To zero a robot's joint, a sprung gauge pin slides across the next link's face until it drops into a mark; this small insert is that mark. It sits flush in a reamed hole, 12 mm across and 9 mm deep, in cast iron or cast aluminium, and nothing may stand above the face. The pin is hardened, 5.96 mm in diameter, with a nose rounded to 2.9 mm radius, and it must drop by about 1 mm to give a clear reading. It travels in one known direction, lightly greased, and must be able to climb out either way. The joint may be washed down. Each robot has four, so 1,600 are made a year.

A hardened pin would soon wear a mark cut straight into aluminium, and then zero would drift. So the mark is a hardened insert, in 420 stainless because of the water. It is turned from bar, its groove milled while soft, then hardened and ground centreless.

The diameter is 12.04 mm, which gives 0.04 mm of press in the hole. At 8 mm long it leaves 1 mm below it for trapped air and chips, and a short taper at the inner end starts it straight.

The groove is a 120° V, 1.5 mm deep and 5.2 mm wide, set across the pin's travel. The nose touches both flanks and stops 0.45 mm above the bottom, so it drops 1.05 mm and always centres. The flanks rise at only 30°, so the pin climbs out either way.

The part in CadQuery (millimetres):

```python
"""Notch plug."""

import math
import cadquery as cq

NOTCH_D, NOTCH_L, NOTCH_TIGHT, GROOVE_DEPTH, GROOVE_ANGLE = 12, 8, 0.04, 1.5, 120


def vee_groove(length):
    """It runs along x, across the way that the gauge pin travels."""
    half = (GROOVE_DEPTH + 1) * math.tan(math.radians(GROOVE_ANGLE / 2))
    return (
        cq.Workplane("YZ")
        .polyline([(0, -GROOVE_DEPTH), (half, 1), (-half, 1)])
        .close()
        .extrude(length / 2, both=True)
    )


def notch_plug_profile():
    r = (NOTCH_D + NOTCH_TIGHT) / 2
    return [(0, -NOTCH_L), (r - 0.4, -NOTCH_L), (r, 1 - NOTCH_L), (r, 0), (0, 0)]


result = (
    cq.Workplane("XZ")
    .polyline(notch_plug_profile())
    .close()
    .revolve(360, (0, 0, 0), (0, 1, 0))
    .cut(vee_groove(2 * NOTCH_D))
)
```
